- Holds four sealed batteries as one pack that is lifted in and out of a cart's box.
- Datum: the middle of the row, on the box's floor.
- Each battery is 151 x 99 x 98 mm and 3.7 kg. They stand side by side at 100 mm pitch, the 151 mm side across the row.
- Two upright posts of 10 mm diameter stand 206 mm each side along the row. They pass through this part, are fixed to it and enter holes in the floor. The whole pack is lifted by them.
- Behind each post a 1.2 mm plate, 150 mm wide at its foot, is welded to the post and to this part, and brings the load from the full width to the post.
- A bar screwed to the tops of the posts presses the batteries down through a strip of EPDM foam, 390 x 20 x 15 mm, squeezed by 5 mm.
- Free room: 457.6 mm along the row, within the box frame; at one end, wire clips on the floor begin 226 mm from the middle. Across the row, an aerial's nut on the floor begins 84 mm from the middle, and a lock catch 97 mm.
- Condensation may collect on the floor.
- One per cart, 400 a year.

When the pack is lifted, the tray hangs from two posts 412 mm apart with 145 N of batteries between them. A flat 1.2 mm sheet would sag about 28 mm. With its edges folded up to 16 mm, the same sheet sags about a quarter of a millimetre, at some 40 MPa.

The squeezed foam adds to this, because the posts tie the bar to the tray. At about 0.05 MPa over 390 x 20 mm it presses with 390 N. Under the 535 N of both, the folded tray sags about 0.9 mm at some 150 MPa, still below the 235 MPa at which S235 yields. The foam must be a soft one: at 0.09 MPa the rims would yield.

So the tray is one laser-cut cross of S235 with four folded rims, 157 x 440 mm outside. The rims also keep the batteries from sliding, with 1.8 mm of play on each side across the row.

The rims stop 6 mm short of the corners. This keeps the bends from running into each other and lets water out.

Two holes of 10.2 mm take the posts; they locate them for welding and let them reach the floor's holes. The length leaves almost 9 mm to the box frame at each end, and 6 mm to the wire clips.

The part in OpenSCAD (millimetres):

```openscad
// Battery tray.

$fn = 96;

SIDES = [-1, 1];
WALL_T = 1.2;
WALL_R = 1;
TRAY_L = 157;
TRAY_W = 440;
TRAY_H = 16;
TRAY_NOTCH = 6;
PILLAR_Y = 206;
PILLAR_D = 10;
TRAY_HOLE = PILLAR_D + 0.2;
eps = 0.01;

// A rectangle from low to high, with its two bottom corners rounded.
module round_bottom(width, low, high, radius) {
    hull() {
        for (side = SIDES)
            translate([side * (width / 2 - radius), low + radius])
                circle(radius);
        translate([-width / 2, low + radius])
            square([width, high - low - radius]);
    }
}

// The section of a sheet whose two edges are folded up to the rim.
module folded(size, rim) {
    difference() {
        round_bottom(size, 0, rim, WALL_R + WALL_T);
        round_bottom(size - 2 * WALL_T, WALL_T, rim + eps, WALL_R);
    }
}

module tray() {
    difference() {
        union() {
            rotate([90, 0, 0])
                linear_extrude(TRAY_W - 2 * TRAY_NOTCH, center = true)
                    folded(TRAY_L, TRAY_H);
            rotate([90, 0, 90])
                linear_extrude(TRAY_L - 2 * TRAY_NOTCH, center = true)
                    folded(TRAY_W, TRAY_H);
        }
        for (side = SIDES)
            translate([0, side * PILLAR_Y, -eps])
                cylinder(d = TRAY_HOLE, h = WALL_T + 2 * eps);
    }
}

tray();
```
